Four AA cells sit in the belly of a toy robot. The piece below them must open only with a tool and also carry a weighted cap. Datum, mm: x from the middle, y rearward, z from the floor.

- Chassis underside: z 12.1, y −27.6 to 31.5; front-wall notch 23.6 wide, up to z 14.
- Gear cases: from x ±31.3.
- Cells: along y, 14.5 across at most, axes z 19.6, 14.7 apart.
- M2.5 × 6 pan-head screw at (0, −30.7), into a nut at z 16 to 18; the chassis boss ends at z 14.
- Rear ledge: top z 12.07, from y 31.85; chassis openings 6.6 wide, 1.8 high, at x ±14.7.
- Belly cap: 55 across, inside 51.8; two 2.2 × 6.5 screws at (±14.7, 0), with their heads seated at z 6.5, on floors that meet the door at z 7.8.
- Steel disc in the cap: 51 across, top z 10.1, 8 mm holes round the screws.
- A 90 N pull on the cap; drops from 850.
- Yellow; 50,000 a year.

I sized this door by the pull. Its 90 N acts at y 0, between the screw and the rear tabs, and bends the door by 46.5 × 30.7 = 1,430 N mm. A flat 1.6 mm plate, 62 mm wide, would see 54 MPa, more than ABS bears.

I add three ribs, 1.4 × 4 mm, in the gaps between the round cells, where they take no room. The skin then sees about 11 MPa in tension and the rib tips about 40 in compression. That is high for ABS, so the pull needs a test. So do the drops: if the robot lands upright and stops within 5 mm, the 61 g steel disc alone loads the door with 0.061 × 9.81 × 850 / 5 = about 100 N, and the four cells, about 23 g each, add some 150 N. Together that is nearly three times the pull. Moulding forms the ribs with the plate, with 0.5 mm radii at their roots.

Two 6 mm tabs hook over the ledge, each on a short rib. In front, a round boss seats the screw head. A 1.5 mm pad passes through the chassis notch and ties this boss to the middle rib.

Below, a low ring centres the cap and bears on the disc. The cap's screw holes are blind, so the ribs run on over them.

The part in build123d (millimetres):

```python
"""Door."""

import math
from collections import namedtuple
from build123d import *

DRAFT = 0.7
FIT = 0.2  # play between mouldings
WALL = 1.6
LEAD_IN = 0.3
Screw = namedtuple("Screw", "d length head_d head_h pilot boss well floor")
SMALL = Screw(2.2, 6.5, 4.2, 1.83, 1.7, 4.6, 4.8, 1.3)
BASE_Z = 10.5
NOSE_Y, NOSE_R, NOSE_Z = -29.9, 6.9, 14  # covers the boss of the door's screw
CELL_LENGTH = 50.3
CELL_PITCH = 14.7
CONTACT_THICKNESS = 0.5
NUB_HEIGHT = 0.6
SPRING_FITTED = 4
BAY_HALF_WIDTH = 29.45
BAY_FRONT = -26
BAY_BACK = BAY_FRONT + CELL_LENGTH + SPRING_FITTED + NUB_HEIGHT + 2 * CONTACT_THICKNESS
DOOR_TOP = BASE_Z + WALL
CHASSIS_X, CHASSIS_FRONT, CHASSIS_BACK = BAY_HALF_WIDTH + WALL, BAY_FRONT - WALL, BAY_BACK + WALL
DOOR_SCREW_Y = -30.7
DOOR_TAB_X, DOOR_TAB, DOOR_TAB_RIB = CELL_PITCH, (6, 2.4, 1.5), (3, 6)  # wide, long, thick
CAP_D, CAP_Z, CAP_SCREWS = 55, 4.5, [(-CELL_PITCH, 0), (CELL_PITCH, 0)]  # to clear the edge of a 5 mat while one pair of wheels is up
CAP_BOSS_HEIGHT, CAP_PILOT = 2.7, 6  # on the door, between two cells; the pilot is blind, so that the rib runs over it unbroken
RIB_ROOT = 0.5  # radius at the roots of the door's ribs
DOOR_RIB, DOOR_RIB_INSET = (1.4, 4), 2  # thick, high: three ribs between the cells carry the door from its screw to its tabs
DOOR_PAD, DOOR_PAD_Y = (22, 5.4, 1.5), -27.1  # wide, long, thick: it passes under the bay's front wall and ties the screw's ring to the middle rib
BALLAST_THICKNESS = 4


def slope(length, angle=DRAFT):
    return length * math.tan(math.radians(angle))


def facing(name, at):
    """A sketch plane that looks along an axis; its points are (x, z) from front and back, (x, y) from above."""
    return {"front": Plane.XZ.offset(-at), "up": Plane.XY.offset(at)}[name]


def slab(x0, x1, y0, y1, z0, z1, mode=Mode.ADD):
    add(Solid.make_box(x1 - x0, y1 - y0, z1 - z0, Plane(origin=(x0, y0, z0))), mode=mode)


def pegs(plane, points, d, length, mode=Mode.ADD, draft=DRAFT):
    """Round features that are d across on the plane and widen by the draft along its normal; a negative length runs against it."""
    way, end_d = plane.z_dir * math.copysign(1, length), d + 2 * slope(abs(length), draft)
    places = [Plane(plane.from_local_coords(p), x_dir=plane.x_dir.rotate(Axis((0, 0, 0), way), 100), z_dir=way) for p in points]
    add([Solid.make_cone(d / 2, end_d / 2, abs(length), p) if draft else Solid.make_cylinder(d / 2, abs(length), p) for p in places], mode=mode)


def bores(plane, points, d, depth, draft=0.0):
    """Holes on core pins, each with a lead-in."""
    pegs(plane, points, d, depth, Mode.SUBTRACT, -draft)
    pegs(plane, points, d + 2 * LEAD_IN, math.copysign(LEAD_IN, depth), Mode.SUBTRACT, -45)


def pilots(plane, points, screw, depth):
    """Holes in which tapping screws form their thread."""
    bores(plane, points, screw.pilot + 0.1, depth, DRAFT)


def blocks(plane, points, size, height, mode=Mode.ADD, draft=DRAFT):
    """Oblong features, of that size on the plane, that narrow by the draft; a negative height runs against its normal."""
    less = 2 * slope(abs(height), draft)
    ends = [(plane, size), (plane.offset(height), (size[0] - less, size[1] - less))]
    add([Solid.make_loft([Wire.make_polygon([at.from_local_coords((x + i * w / 2, y + j * h / 2)) for i, j in ((-1, -1), (1, -1), (1, 1), (-1, 1))])
                          for at, (w, h) in ends], ruled=True) for x, y in points], mode=mode)


def round_roots(z):
    """Rounds the roots of the ribs drawn so far, which stand on the level z."""
    slab(-100, 100, -100, 100, z - 1, z)
    floor = faces().filter_by(Plane.XY).filter_by_position(Axis.Z, z - 0.01, z + 0.01)[0]
    fillet([edge for wire in floor.inner_wires() for edge in wire.edges()], RIB_ROOT)
    slab(-100, 100, -100, 100, z - 1, z, Mode.SUBTRACT)


DOOR_FRONT, DOOR_SEAT_Z = -30.5, BASE_Z + 2.1
CAP_JOINT_Z = CAP_Z + 2 + SMALL.floor

under, top = facing("up", BASE_Z), facing("up", DOOR_TOP)
back = BAY_BACK - DOOR_RIB_INSET
with BuildPart() as ribs:
    for k in (-1, 0, 1):
        front = BAY_FRONT + (DOOR_RIB_INSET if k else DOOR_RIB_INSET / 2)  # the middle rib runs on over the pad
        blocks(top, [(k * CELL_PITCH, (front + back) / 2)], (DOOR_RIB[0], back - front), DOOR_RIB[1])
    blocks(top, [(0, DOOR_PAD_Y)], DOOR_PAD[:2], DOOR_PAD[2])
    round_roots(DOOR_TOP)
with BuildPart() as door:
    blocks(top, [(0, (DOOR_FRONT + CHASSIS_BACK) / 2)], (2 * CHASSIS_X, CHASSIS_BACK - DOOR_FRONT), -WALL, draft=2)
    for end in (BASE_Z, NOSE_Z):
        pegs(top, [(0, NOSE_Y)], 2 * NOSE_R, end - DOOR_TOP, draft=-1)
    slab(-10, 10, CHASSIS_FRONT - 0.1, 0, DOOR_TOP, 20, Mode.SUBTRACT)
    add(ribs.part)
    pegs(facing("up", DOOR_SEAT_Z), [(0, DOOR_SCREW_Y)], 5.6, -3, Mode.SUBTRACT)
    pegs(under, [(0, DOOR_SCREW_Y)], 2.7, 5, Mode.SUBTRACT, 0)
    for s in (-1, 1):
        for wide, front in ((DOOR_TAB[0], BAY_BACK + 0.3), (DOOR_TAB_RIB[0], BAY_BACK - DOOR_TAB_RIB[1])):  # a tab, and its rib between two cells
            slab(s * DOOR_TAB_X - wide / 2, s * DOOR_TAB_X + wide / 2, front, CHASSIS_BACK + DOOR_TAB[1], DOOR_TOP, DOOR_TOP + DOOR_TAB[2])
    ring = CAP_D - 2 * WALL - FIT  # centres the belly cap and bears on the ballast
    pegs(under, [(0, 0)], ring, CAP_Z + WALL + BALLAST_THICKNESS - BASE_Z, draft=-10)
    pegs(under, [(0, 0)], ring - 2 * WALL, -2, Mode.SUBTRACT)
    joint = facing("up", CAP_JOINT_Z)
    pegs(joint, CAP_SCREWS, SMALL.boss, BASE_Z - CAP_JOINT_Z)
    pegs(top, CAP_SCREWS, SMALL.boss, CAP_BOSS_HEIGHT, draft=-20)
    pilots(joint, CAP_SCREWS, SMALL, CAP_PILOT)

result = door.part
```
